Small parts hop along a vibrating track and must not jump out, yet an operator has to see them and clear a jam. This cover closes the outlet half of the track. With the track's middle as datum and the outlet at x = −119 mm, the track is 37 mm wide, with a channel from y = −6 to 6 mm and M5 threads, 8 mm deep, at x = −100 and −19, y = −14. A second cover begins at x = 0.15. A sensor head stands in a notch in the track's −y wall from x = −64 to −46, reaching in to y = −11.5, and must stay free. The track shakes at 10 g, and 40 covers are needed a year.

The strip is flat 2 mm stainless 304, because parts touch its underside and it needs no coating. It is laser-cut, so the sensor notch costs nothing extra at 40 a year.

It is 23 mm wide, from the track's −y edge to y = 4.5. That covers 10.5 mm of the 12 mm channel: parts more than 1.5 mm thick cannot get out, and a 1.5 mm gap remains to see them by. At 118.85 mm long it ends 0.15 mm short of the middle, so the two covers meet with a gap of 0.3 mm and neither presses on the other. One half can come off alone to clear a jam.

Two 5.5 mm holes take M5 × 8 screws, which enter the track by 6 mm. The notch, 18 × 7 mm, follows the one in the wall below. Deburring matters most at the end by the joint, x = −0.15 mm: its lower edge lies across the parts' way, and they would snag there. The long edge over the channel comes next.

The model, in build123d:

```python
"""Cover strip A left. Covers the left half of rail A, the track, toward its outlet, and leaves a gap to see the parts by.

x and y start from the track's middle; z = 0 is the strip's underside, on the track's top.
"""

from dataclasses import dataclass
from math import cos, radians, sin, tan
from build123d import *

CLEARANCE = {3: 3.4, 4: 4.5, 5: 5.5, 6: 6.6, 8: 9}
COUNTERBORE = {3: (6.5, 3.5), 4: (8, 4.5)}  # ISO 4762: diameter, depth
LEAN = 15  # of the leaves, from upright
SLOPE, COS, SIN = tan(radians(LEAN)), cos(radians(LEAN)), sin(radians(LEAN))
LIMIT_PLAY = 0.8
AIR_GAP = 0.8
GAP_TRAVEL = 1  # each way, of the mount screws in their slots
NOTCH_PLAY = 1  # each side of a leaf in the base
TOP_X = 3  # middle of the top plate's rail screws
MOUNT_FACE = 18  # where the magnet's foot bears
MOUNT_SCREW_X = 24
BRACKET_T = 8  # the armature bracket's thickness
FLUX_GROOVE = (12, 4)  # width and depth, across the counterweight bar under the armature
COIL_SETBACK = (0.5, 1)  # behind the poles, clear of the feeler gauge, and ahead of the core's yoke
COIL_SOLE = 1.5
CLIP_BORE = 4  # the P-clip squeezes the sheath by a fifth
CLIP_T = 1.2
LUG_REACH = 14
LUG_D = 4.2
BOND_BEND = 9
BOND_RUN = LUG_REACH + BOND_BEND  # from a lug's screw to where its wire stands upright
COUNTER_BOND = (-26, -4)  # the screw under the counterweight bar
TOP_BOND = (4.5, 8.5)  # the screw on the armature bracket: its y, and how far it lies under the magnet's axis
BOND_TURNS = (35, 215)  # of the two lugs under the base
COVER_T = 2
COVER_SCREW = (5, 8)
COVER_INSET = 19  # screws from the rail's ends and from the butt joint
COVER_JOINT = 0.3  # gap at the butt joint
NOTCH_L = 18  # room for the host's sensors
SENSOR_SCREW = 3
LEAD_IN = (5, 1)  # length and flare of floor, walls and cover at the inlet
BLADE_T, BLADE_SLOT = 10, 2  # a rail that stands on edge: its thickness, and the slot behind its strips
RAIL_FOOT = (116, 34, 6)  # the plate under it
BLADE_PITCH = 100


@dataclass(frozen=True)
class Drive:
    """A size of drive. Its origin is the middle of the base plate's top; its pieces are drawn in place."""
    size: int
    height: float
    base_l: float
    base_w: float
    base_t: float  # the counterweight bar is as thick
    level_pitch: tuple
    level_screw: tuple  # screws are (thread, length)
    limit_screw: tuple
    earth_x: float  # of the host's earth screw
    top_l: float
    top_w: float
    top_t: float
    shoulder: float  # from the left upper bolt row, along the seat, to the top plate's nose
    rail_xs: tuple  # screw rows, from their middle
    rail_y: float
    rail_h: float
    rail_screw: tuple
    rail_entry: float  # of that screw in the top plate
    rail_thread: float
    rail_pin_xs: tuple
    span: float  # between the spring seats
    lean_x: float  # middle of that span at z = 0
    bar_z: float
    upper_z: float  # upper bolt row
    side_z: tuple
    side_t: float
    side_pitch: float
    side_screw: tuple
    side_thread: float
    window: tuple  # over the air gap: width, height, z
    lead_x: float  # of the bush
    lead_z: float
    outlet_y: float  # at which the lead leaves the coil
    clip_at: tuple  # the coil's screw that holds the clip
    clip_turn: float  # the way that the clip's legs point
    leaf_w: float
    leaf_t: float
    shim_t: float  # isolation leaves and spacers
    clamp_h: float
    clamp_t: float
    bolt_pitch: float
    pack_bolt: tuple
    base_bolt: tuple
    bolt_thread: float
    block_h: float  # the top plate's two spring seats
    block_l: float  # of the right one
    armature_t: float
    armature_w: float
    armature_pitch: float
    armature_screw: tuple
    axis_z: float  # of the magnet
    core: tuple  # E core: height, depth, stack
    core_leg: float
    core_window: tuple  # depth, height
    coil_bolt: tuple  # two come up through the counterweight bar, and draw the coil's body down on it
    coil_bolt_at: tuple  # of one; the other is its mirror image
    foot: tuple  # the magnet's: thickness, width, height
    foot_pitch: float
    foot_screw: tuple
    mount_l: float
    mount_h: float
    mount_z: float
    mount_pitch: float
    mount_screw: tuple
    mount_thread: float
    hertz: float  # pulls a second, nominal
    amps: float
    turns: int
    pull: float  # newtons at the peak
    grams: tuple  # core, coil, armature
    payload: float  # kg of parts on the rail

    def middle(self, z):
        return self.lean_x + z * SLOPE

    def seat_x(self, end, z):
        return self.middle(z) + end * self.span / 2

    def seat(self, end, z):
        """The spring seat at height z, at the left (-1) or right (1) end: x across the drive, z out of the face."""
        return Plane((self.seat_x(end, z), 0, z), x_dir=(0, end, 0), z_dir=(end * COS, 0, -end * SIN))

    def slanted(self, z0, z1):
        """Side view of what reaches from seat to seat between two heights."""
        return [(self.seat_x(end, z), z) for end, z in ((-1, z0), (1, z0), (1, z1), (-1, z1))]

    lower_z = property(lambda d: -d.base_t / 2)
    top_z = property(lambda d: d.height - d.base_t)
    under_z = property(lambda d: d.top_z - d.top_t)
    block_z = property(lambda d: d.under_z - d.block_h)
    notch_w = property(lambda d: d.leaf_w + 2 * NOTCH_PLAY)
    pole_x = property(lambda d: MOUNT_FACE - d.foot[0] - d.core[1])
    bracket_x = property(lambda d: d.pole_x - AIR_GAP - d.armature_t)
    block_x = property(lambda d: d.seat_x(1, d.upper_z) - d.block_l)
    leg_x = property(lambda d: d.bracket_x - BRACKET_T)
    bar_top = property(lambda d: d.bar_z + d.base_t / 2)
    sole_z = property(lambda d: d.bar_top + COIL_SOLE)
    coil_x = property(lambda d: d.pole_x + COIL_SETBACK[0])
    coil_end = property(lambda d: d.pole_x + d.core_window[0] - COIL_SETBACK[1])
    coil_holes = property(lambda d: [(d.coil_bolt_at[0], side * d.coil_bolt_at[1]) for side in (-1, 1)])
    mount_back = property(lambda d: MOUNT_FACE + d.mount_l)
    outlet = property(lambda d: (d.outlet_y, d.sole_z + CLIP_T + CLIP_BORE / 2))
    groove_x = property(lambda d: d.bracket_x + d.armature_t / 2)
    grooved = property(lambda d: d.axis_z - d.core[0] / 2 - d.bar_top < FLUX_GROOVE[1])
    bracket_holes = property(lambda d: [(d.bracket_x - BRACKET_T / 2, y) for y in pair(d.armature_pitch)])
    rail_holes = property(lambda d: [(TOP_X + x, y) for x in d.rail_xs for y in (-d.rail_y, d.rail_y)])
    side_holes = property(lambda d: [(d.middle(d.bar_z) + k * d.side_pitch, d.bar_z) for k in (-1, 0, 1)])
    mount_holes = property(lambda d: [(MOUNT_SCREW_X, d.mount_z + z) for z in pair(d.mount_pitch)])
    rail_pins = property(lambda d: [(x, 0) for x in d.rail_pin_xs])
    top_bond = property(lambda d: (TOP_BOND[0], d.axis_z - TOP_BOND[1]))
    drops = property(lambda d: [(COUNTER_BOND[0] + BOND_RUN, COUNTER_BOND[1]), (d.leg_x - LUG_D / 2, TOP_BOND[0])])  # where the bonding wires pass the base
    bond_holes = property(lambda d: [(x - BOND_RUN * cos(radians(turn)), y - BOND_RUN * sin(radians(turn))) for (x, y), turn in zip(d.drops, BOND_TURNS)])
    limit_hole = property(lambda d: d.limit_screw[0] + 2 * LIMIT_PLAY)
    nose_x = property(lambda d: d.seat_x(1, d.top_z) - d.top_l)
    shoulder_z = property(lambda d: d.upper_z + d.shoulder * COS)
    window_at = property(lambda d: (d.pole_x - AIR_GAP / 2, d.window[2]))
    mount_slot = property(lambda d: (d.mount_screw[0] + 2 * GAP_TRAVEL, CLEARANCE[d.mount_screw[0]]))


SMALL = Drive(
    size=100, height=70, base_l=104, base_w=55, base_t=10, level_pitch=(90, 43), level_screw=(5, 70),
    top_l=96, top_w=34, top_t=5, shoulder=5, rail_xs=(-32.5, -25.5, 32.5), rail_y=10.5, rail_h=8, rail_screw=(3, 12),
    span=80, lean_x=-4, bar_z=17, upper_z=47,
    side_z=(8, 53), side_t=6, side_pitch=28, side_screw=(4, 10), side_thread=6.5, window=(6, 14, 36), lead_x=34.5, lead_z=27,
    leaf_w=32, clamp_h=9, clamp_t=4, bolt_pitch=17, pack_bolt=(4, 12), base_bolt=(4, 10),
    leaf_t=0.5, shim_t=0.3, bolt_thread=8.5, limit_screw=(6, 25),  # resonance at 139 to 149 Hz, by the rail's mass; driven 4% under it
    rail_entry=4.5, rail_thread=5.5, rail_pin_xs=(-35, 28), earth_x=20,
    block_h=13, block_l=16,  # upper spring seats
    armature_t=5, armature_w=20, armature_pitch=11, armature_screw=(3, 12),  # armature
    axis_z=39, core=(30, 20, 16), core_leg=7, core_window=(16.5, 8), foot=(4, 31, 12), foot_pitch=25, foot_screw=(3, 12),  # magnet
    coil_bolt=(3, 14), coil_bolt_at=(6, 12),  # its coil
    mount_l=12, mount_h=22, mount_z=40.5, mount_pitch=15, mount_screw=(4, 12), mount_thread=7,  # its mount
    outlet_y=-12.5, clip_at=(24.5, 7.5), clip_turn=180,  # the lead's way
    hertz=140, amps=0.05, turns=6400, pull=15, grams=(52, 40, 23), payload=0.05)  # ratings
LARGE = Drive(
    size=140, height=99, base_l=140, base_w=75, base_t=12, level_pitch=(125, 60), level_screw=(6, 80),
    top_l=132, top_w=45, top_t=6, shoulder=12.5, rail_xs=(-50, -36, 50), rail_y=14, rail_h=10, rail_screw=(4, 14),
    span=110, lean_x=-9, bar_z=26, upper_z=68,
    side_z=(17, 79), side_t=8, side_pitch=36, side_screw=(5, 16), side_thread=11, window=(7, 14, 59), lead_x=42, lead_z=45,
    leaf_w=40, clamp_h=12, clamp_t=6, bolt_pitch=23, pack_bolt=(5, 16), base_bolt=(5, 14),
    leaf_t=0.8, shim_t=0.4, bolt_thread=10, limit_screw=(6, 35),  # resonance at 126 to 130 Hz; driven 6% under it
    rail_entry=5.5, rail_thread=7.5, rail_pin_xs=(-48, 44), earth_x=0,
    block_h=19, block_l=15,  # upper spring seats
    armature_t=6, armature_w=28, armature_pitch=16, armature_screw=(4, 12),  # armature
    axis_z=58, core=(41, 27, 24), core_leg=13, core_window=(21, 8), foot=(6, 41, 16), foot_pitch=33, foot_screw=(4, 20),  # magnet
    coil_bolt=(3, 16), coil_bolt_at=(-8.5, 17),  # its coil
    mount_l=20, mount_h=35, mount_z=58, mount_pitch=26, mount_screw=(5, 16), mount_thread=9,  # its mount
    outlet_y=-18, clip_at=(22, -8), clip_turn=90,  # the lead's way
    hertz=120, amps=0.11, turns=3500, pull=40, grams=(170, 122, 52), payload=0.1)  # ratings
SUNK_SCREW = (4, 10)  # holds a rail whose covers lie over its screws
FOOT_SCREW = (3, 10)  # holds the foot of a rail that stands on edge


@dataclass(frozen=True)
class Rail:
    """A rail lying flat, about the middle of its underside, with the covers on its -y wall."""
    drive: Drive
    length: float
    width: float
    over: float  # x of the middle of the top plate's screws
    cover_w: float
    channel: tuple  # its walls' y
    edge: float = 4.5  # cover screws from the cover's edge
    rows: tuple = (0, -1)  # which of the top plate's screw rows it uses
    sides: tuple = (-1, 1)  # walls that are screwed down
    notches: tuple = ()  # x and length
    notch_depth: float = 8
    on_edge: bool = False  # it stands on a foot plate, covers to the front, and carries flat parts upright
    sights: tuple = ()  # sensor holes in the covers: x, y, diameter
    sensor_xs: tuple = ()  # tapped for sensor brackets
    sunk: bool = False  # its screws lie under the covers
    inlet: int = 1  # the end at which parts enter; at -1 the rail lies end for end on its drive

    height = property(lambda r: BLADE_T if r.on_edge else r.drive.rail_h)
    floor = property(lambda r: r.height - BLADE_SLOT if r.on_edge else r.height / 2)
    screw = property(lambda r: SUNK_SCREW if r.sunk else FOOT_SCREW if r.on_edge else r.drive.rail_screw)
    screw_z = property(lambda r: RAIL_FOOT[2] if r.on_edge else r.screw[1] - r.drive.rail_entry)  # where the heads bear
    pin_xs = property(lambda r: [r.over + r.inlet * (x - TOP_X) for x in r.drive.rail_pin_xs])
    beam_z = property(lambda r: (r.floor + r.height) / 2)
    cover_y = property(lambda r: -r.width / 2)
    stance = property(lambda r: Pos(0, (r.height + COVER_T) / 2, RAIL_FOOT[2] + r.width / 2) * Rot(90, 0, 0) if r.on_edge else Pos())
    blade_holes = property(lambda r: [(r.over + x, COVER_T / 2) for x in pair(BLADE_PITCH)])
    mount_holes = property(lambda r: [(r.over + r.drive.rail_xs[k], side * r.drive.rail_y) for k in r.rows for side in r.sides])
    cover_holes = property(lambda r: sorted((end * x, r.cover_y + r.edge) for end in (-1, 1) for x in (COVER_INSET, r.length / 2 - COVER_INSET)))
    sensor_holes = property(lambda r: [(x, r.cover_y + r.edge) for x in r.sensor_xs])


RAILS = {
    "A": Rail(SMALL, 238, 37, over=44, cover_w=23, channel=(-6, 6), notches=((-55, NOTCH_L), (52, NOTCH_L)), notch_depth=7),
    "B": Rail(SMALL, 242, 37, over=21, cover_w=22, channel=(-6, 6)),
    "C": Rail(SMALL, 208, 20, over=19, cover_w=16, channel=(2, 12), edge=7, on_edge=True,
              sights=((-75, 4.5, 4), (55, 4.5, 4)), sensor_xs=(-59, 38)),
    "D": Rail(SMALL, 222, 31, over=14, cover_w=17, channel=(-5, 5), rows=(1, -1)),
    "E": Rail(LARGE, 286, 40, over=14, cover_w=29, channel=(-9, 16.5), sides=(-1,), sunk=True),
    "F": Rail(LARGE, 323, 40, over=-17, cover_w=23, channel=(-8.5, 8.5), edge=6, inlet=-1),
    "G": Rail(SMALL, 196, 31, over=32.5, cover_w=17, channel=(-5, 5), notches=((-55, NOTCH_L), (42, NOTCH_L))),
    "H": Rail(LARGE, 292, 40, over=25, cover_w=29, channel=(-9, 16.5), rows=(1, -1), sides=(-1,), sunk=True,
              sights=((-127, 3, 4.5), (40, 3, 4.5)), sensor_xs=(-105, 63)),
    "J": Rail(LARGE, 319, 40, over=60, cover_w=23, channel=(-8.5, 8.5), edge=6, notches=((-34, NOTCH_L), (85, 12)), notch_depth=9, inlet=-1),
}


def pair(pitch):
    return (-pitch / 2, pitch / 2)


def sensor_notches(r):
    for x, length in r.notches:
        with Locations((x, -r.width / 2)):
            Rectangle(length, 2 * r.notch_depth, mode=Mode.SUBTRACT)


r = RAILS["A"]
end = -1

holes = [(*at, CLEARANCE[COVER_SCREW[0]]) for at in r.cover_holes] + [(*at, CLEARANCE[SENSOR_SCREW]) for at in r.sensor_holes] + list(r.sights)
if not (r.sunk or r.on_edge):  # such a rail comes off with its covers on
    holes += [(x, y, COUNTERBORE[r.screw[0]][0]) for x, y in r.mount_holes if y < 0]
with BuildPart() as strip:
    with BuildSketch():
        with Locations((end * (r.length + COVER_JOINT) / 4, r.cover_y + r.cover_w / 2)):
            Rectangle((r.length - COVER_JOINT) / 2, r.cover_w)
        sensor_notches(r)
        for x, y, size in holes:
            with Locations((x, y)):
                Circle(size / 2, mode=Mode.SUBTRACT)
    extrude(amount=COVER_T)
    if end == r.inlet:
        with BuildSketch(Plane.XZ), Locations((end * r.length / 2, 0)):
            Polygon((0, 0), (0, LEAD_IN[1]), (-end * LEAD_IN[0], 0), align=None)
        extrude(amount=r.width, both=True, mode=Mode.SUBTRACT)

result = strip.part
```
